Battery packs of 2 kg slide rearward onto a drone's flat tray, and this guide steers the inboard edge of one pack's runner; the other pack needs the same guide mirrored, so 300 are made a year. With x measured from the tray's centreline and y rearward from its middle, the runner is 22 mm wide and 3 mm thick, centred at x = 43.5, and is to be guided from y = -104 to 128 with 0.3 mm of play on each side. At its front the runner widens to 35 mm, and the inboard shoulder that this makes must stop on the guide's front end when the pack is home. The pack above it is 35 mm wide, so screws are reachable only inboard of x = 26, and other equipment fills that strip from y = -48 to 112.

The guide must lie under the pack but be screwed down beside it. So it is a 6 mm wide strip from x = 26.2 to 32.2, with four tabs that reach inboard to M3 holes at x = 17. A nut there clears the pack's side.

The tabs sit at y = -98, -81, -60 and 122, outside the occupied strip. At the mouth the guiding edge falls back by 4 mm over 20 mm, so the runner can arrive off line and still find its way. The front end still reaches to x = 28.2, and so catches the inboard shoulder, which begins at x = 26.

A thickness of 2 mm keeps the guide 1 mm below the pack, which rides on its 3 mm runner. It is laser-cut 6061-T6, with no countersinks or bends. Turned over, the same piece therefore serves the other pack.

The model, in CadQuery:

```python
"""Inner rail."""

import cadquery as cq

PLATE_T = 2
CLEAR = {3: 3.4, 4: 4.5, 5: 5.5, 12: 12.3}
CASE_X = 43.5
CASE_Y = -103
SLIDE_W = 22
RAIL_FROM, RAIL_TO, RAIL_GAP, RAIL_FLARE, RAIL_FLARE_L = CASE_Y - 1, 128, SLIDE_W + 0.6, 4, 20
INNER_RAIL_W, TAB_X, TAB_W, TAB_Y = 6, 17, 12, (RAIL_FROM + 6, -81, -60, RAIL_TO - 6)

edge = CASE_X - RAIL_GAP / 2
back = edge - INNER_RAIL_W
tab_l = back - TAB_X + TAB_W / 2 - 1

tabs = (
    cq.Workplane("XY")
    .pushPoints([(back - tab_l / 2, y) for y in TAB_Y])
    .rect(tab_l, TAB_W)
    .extrude(PLATE_T)
)

rail = (
    cq.Workplane("XY")
    .polyline([
        (back, RAIL_FROM),
        (edge - RAIL_FLARE, RAIL_FROM),
        (edge, RAIL_FROM + RAIL_FLARE_L),
        (edge, RAIL_TO),
        (back, RAIL_TO),
    ])
    .close()
    .extrude(PLATE_T)
    .union(tabs)
    .edges("|Z and <X")
    .fillet(3)
    .pushPoints([(TAB_X, y) for y in TAB_Y])
    .circle(CLEAR[3] / 2)
    .cutThruAll()
)

result = rail
```
